Design the pivot post for a prosthetic wrist hinge; each hand has two.

Going outward from the skin, the post meets:
1. A steel hinge plate, 2.5 mm thick, with a hole reamed to 5.00 mm. The post must stay fixed in it while the outer screw is tightened.
2. A flanged polymer bush, bore 5.02 mm and 3.5 mm long over its flange, which turns on the post through 90 degrees.
3. An M3 washer, 9 mm across and 0.8 mm thick, under an M3 x 6 button screw. These keep the bush on.

The printed parts scatter in width, so the bush needs 0.5 mm of end play even with the screw tight. On the skin side no more than 1 mm may stand out from the plate, without sharp edges. The radial load is up to 125 N. It gets sweat, rain and tap water.

The end play decides the length. If the washer seats on the post's own end, the screw can be tightened fully without pinching the bush. So beyond the plate the post stands 3.5 + 0.5 = 4 mm, and it is 7.3 mm long in all.

I turn it from 316 bar. The running part is 4.96 mm, giving 0.06 mm in the bush; 125 N over 4.96 × 3.5 mm is 7 MPa, light for a polymer bearing. The seat under the head is 5.03 mm, pressed into the 5.00 mm hole, which stops it turning with the screw. A 0.3 mm taper leads it in.

The head is 7.5 mm across and 0.8 mm thick, with a 0.4 mm chamfer toward the skin. It also keeps the post from being drawn out through the plate. The M3 thread runs right through. The screw enters 5.2 mm, so its tip stays 2.1 mm short of the skin side.

Left square, the mouth of the thread in the head's face would turn a sharp edge toward the skin. So it has a 90-degree countersink, 3.6 mm across and so 0.3 mm deep from the 3 mm bore; the screw doesn't reach that far, so it loses no thread.

CAD program (CadQuery, mm):

```python
"""Wrist post. Tapped M3, along Z from the face of its head. It is pressed into the hinge link, which so takes its load and holds it while the screw is tightened."""

import cadquery as cq

LEAD_IN = 0.3
HINGE_T = 2.5
BUSH_L = 3.5
POST_D, POST_SEAT_D, POST_HEAD_D, POST_HEAD_T, POST_HEAD_CHAMFER, POST_PLAY = 4.96, 5.03, 7.5, 0.8, 0.4, 0.25  # pressed into the hinge link; the play takes up the scatter of the printed widths
POST_MOUTH_D = 3.6  # countersink of the thread in the head's face, which lies toward the skin
PIVOT_SCREW_D = 3
POST_L = POST_HEAD_T + HINGE_T + BUSH_L + 2 * POST_PLAY


def turned(outline):
    """A solid of revolution about Z from its outline (radius, z)."""
    return cq.Workplane("XZ").polyline(outline).close().revolve(360, (0, 0, 0), (0, 1, 0))


bore_r, r, seat, head, step = PIVOT_SCREW_D / 2, POST_D / 2, POST_SEAT_D / 2, POST_HEAD_D / 2, POST_HEAD_T + HINGE_T

result = turned([(bore_r, POST_MOUTH_D / 2 - bore_r), (POST_MOUTH_D / 2, 0), (head - POST_HEAD_CHAMFER, 0), (head, POST_HEAD_CHAMFER), (head, POST_HEAD_T), (seat, POST_HEAD_T), (seat, step - LEAD_IN), (r, step),
                 (r, POST_L - LEAD_IN), (r - LEAD_IN, POST_L), (bore_r, POST_L)])
```
